This piece mounts a servo motor and holds its front bearing. Stations run rearward from the mounting face; Y is up.

- Plate: 63.5 mm recess, 5 deep; 5/16 inch bolts on an 88.9 square, or 1/4-20 screws on an 82.55 circle at 45°.
- Seal: 28.575 x 6.35, front at -4.
- Shaft circlip: 23.6 across, at 6.5 to 7.5, fitted from the front.
- Bearing: 40 x 12, inner ring 24.4 across, from 7.5; a rear plate clamps its outer ring with three M4 screws on a 52 circle.
- Tube: bore 93, outside 101.6, from 13.5; 1.5 mm O-ring; 2 mm dowel 48.7 below the axis.
- Four M5 tie bolts at (±29.0, ±47.3): heads 4 high on 1 mm washers, 9 across, below the mounting face.
- Loads: 541 N radial, 230 N endwise, 15 N m. Up to 100 °C, IP54.
- Room: 120 square.
- 1,500 a year; no die-casting tools.

The flange needs a thick middle and thin corners, so I sand cast it in A356 with 1° draft on its 108 mm square edge and machine both faces.

Hot aluminium grows about 0.03 mm away from the 40 mm ring, so the ring must be clamped. I stop the rear face at 19.2, which leaves the ring 0.3 mm proud for the plate to press. The shoulder starts at 34 mm diameter, clear of the inner ring. A 26 mm throat lets the circlip through.

The tie bolts get pockets 7 mm deep, open to the edge: washer and head take 5, so 2 mm stays free, over a 6.5 mm floor. The 1/4-20 holes lie in front of the tube spigot, where the metal is 19.2 mm thick, so they can be 13 mm deep and still blind. The spigot is 0.03 mm under the tube's bore and carries the O-ring groove.

The part in CadQuery (millimetres):

```python
"""Front flange."""

import math
import cadquery as cq

DRAFT = 1
LEAD = 0.5  # lead-in chamfer
SPIGOT_PLAY = 0.03
M4 = (4, 0.7, 3.3)
UNC = (6.35, 1.27, 5.1)  # 1/4-20 UNC
M5_CLEAR = 5.5
M4_TAPPED = 10.5
M4_DRILLED = 13
FLANGE_W, FLANGE_T, FLANGE_R = 108, 13.5, 4
CORNER_D, CORNER_BEVEL = 147, 3
PILOT_D, PILOT_H, PILOT_EDGE = 63.5, 4, 0.8  # 2 1/2 inch register of the face mount for 4 inch motors
MOUNT_SQUARE, MOUNT_HOLE, MOUNT_MOUTH = 88.9, 8.3, 9  # 3 1/2 inch bolt square; the pilot is larger than that of NEMA 42
FACE_CIRCLE, FACE_THREAD, FACE_DEPTH = 82.55, 10, 13  # 3 1/4 inch circle of the same face mount
POCKET_W, POCKET_DEPTH, POCKET_RISE = 12.5, 7, 1.2
THROAT_D, THROAT_AT, RELIEF_D = 26, 5, 34
SEAL_BORE = 28.575
SEAL_W = 6.35
FRONT_BEARING = (17, 40, 12, 24.4)
FRONT_BEARING_AT = 7.5
SEAT_OVER = 0.01
RETAINER_AT = FRONT_BEARING_AT + FRONT_BEARING[2]
RETAINER_NIP = 0.3  # the outer ring stands proud of its seat
RETAINER_CIRCLE = 52
TUBE_FRONT_BORE = 93
DOWEL_D = 2
DOWEL_R = 48.7
DOWEL_DEPTH = 4
GROOVE_FROM, GROOVE_W, GROOVE_DEPTH = 1.6, 2.15, 1.15
TIE_CIRCLE, TIE_ANGLE = 111, 31.5
TIE_X, TIE_Y = TIE_CIRCLE / 2 * math.sin(math.radians(TIE_ANGLE)), TIE_CIRCLE / 2 * math.cos(math.radians(TIE_ANGLE))


def polar(r, angle):
    return r * math.cos(math.radians(angle)), r * math.sin(math.radians(angle))


def circle_of(d, count, first):
    return [polar(d / 2, first + 360 * k / count) for k in range(count)]


def corners(x, y):
    return [(x, y), (-x, y), (-x, -y), (x, -y)]


MOUNT_HOLES = corners(MOUNT_SQUARE / 2, MOUNT_SQUARE / 2)
FACE_HOLES = circle_of(FACE_CIRCLE, 4, 45)
TIE_HOLES = corners(TIE_X, TIE_Y)
RETAINER_HOLES = circle_of(RETAINER_CIRCLE, 3, 90)


def revolved(points):
    """A closed outline of (radius, z) points, revolved about Z."""
    return cq.Workplane("XZ").polyline(points).close().revolve(360, (0, 0, 0), (0, 1, 0))


def spigot_outline(bore, root, tip):
    """A spigot for a bore, from its root to its tip, with the O-ring groove."""
    r, way = (bore - SPIGOT_PLAY) / 2, math.copysign(1, tip - root)
    near, far = root + way * GROOVE_FROM, root + way * (GROOVE_FROM + GROOVE_W)
    return [(r, root), (r, near), (r - GROOVE_DEPTH, near), (r - GROOVE_DEPTH, far), (r, far), (r, tip - way * LEAD), (r - LEAD, tip)]


back, seat, seal_floor = RETAINER_AT - RETAINER_NIP, (FRONT_BEARING[1] + SEAT_OVER) / 2, SEAL_W - PILOT_H
flange = (
    cq.Workplane("XY")
    .sketch().rect(FLANGE_W, FLANGE_W).vertices().fillet(FLANGE_R).finalize()
    .extrude(FLANGE_T, taper=DRAFT)
    .cut(revolved([(CORNER_D / 2, 0), (CORNER_D / 2 + CORNER_BEVEL, 0), (CORNER_D / 2 + CORNER_BEVEL, CORNER_BEVEL)]))
)
# Pilot and tube spigot
flange = flange.union(revolved([(0, -PILOT_H), (PILOT_D / 2 - PILOT_EDGE, -PILOT_H), (PILOT_D / 2, PILOT_EDGE - PILOT_H), (PILOT_D / 2, 0), (0, 0)]))
flange = flange.union(revolved([(0, FLANGE_T), *spigot_outline(TUBE_FRONT_BORE, FLANGE_T, back), (0, back)]))
# Seal bore, throat and bearing seat
flange = flange.cut(revolved([
    (0, -PILOT_H), (SEAL_BORE / 2 + LEAD, -PILOT_H), (SEAL_BORE / 2, LEAD - PILOT_H), (SEAL_BORE / 2, seal_floor),
    (THROAT_D / 2, seal_floor), (THROAT_D / 2, THROAT_AT), (RELIEF_D / 2, THROAT_AT), (RELIEF_D / 2, FRONT_BEARING_AT),
    (seat, FRONT_BEARING_AT), (seat, back - LEAD), (seat + LEAD, back), (0, back)]))
# Pockets for the tie bolts' heads, open to the edge
flange = flange.cut(
    cq.Workplane("XY")
    .pushPoints(corners(TIE_X, TIE_Y + POCKET_RISE + POCKET_W / 2))
    .slot2D(2 * POCKET_W, POCKET_W, 90)
    .extrude(POCKET_DEPTH)
)
# Holes from the front
front = cq.Workplane(cq.Plane(origin=(0, 0, 0), xDir=(1, 0, 0), normal=(0, 0, -1)))
flange = flange.copyWorkplane(front).pushPoints(TIE_HOLES).hole(M5_CLEAR)
flange = flange.copyWorkplane(front).pushPoints(MOUNT_HOLES).cskHole(MOUNT_HOLE, MOUNT_MOUTH, 90, FLANGE_T)
flange = flange.copyWorkplane(front).pushPoints(FACE_HOLES).cboreHole(UNC[2], UNC[0], FACE_THREAD, FACE_DEPTH)
flange = flange.copyWorkplane(front).pushPoints(FACE_HOLES).cskHole(UNC[2], UNC[0] + 2 * LEAD, 90, FACE_THREAD)
# Holes from the back
flange = (
    flange.copyWorkplane(cq.Workplane("XY", origin=(0, 0, back)))
    .pushPoints(RETAINER_HOLES)
    .cboreHole(M4[2], M4[0], M4_TAPPED, M4_DRILLED)
)
flange = (
    flange.copyWorkplane(cq.Workplane("XY", origin=(0, 0, FLANGE_T)))
    .pushPoints([(0, -DOWEL_R)])
    .hole(DOWEL_D, DOWEL_DEPTH)
)

result = flange
```
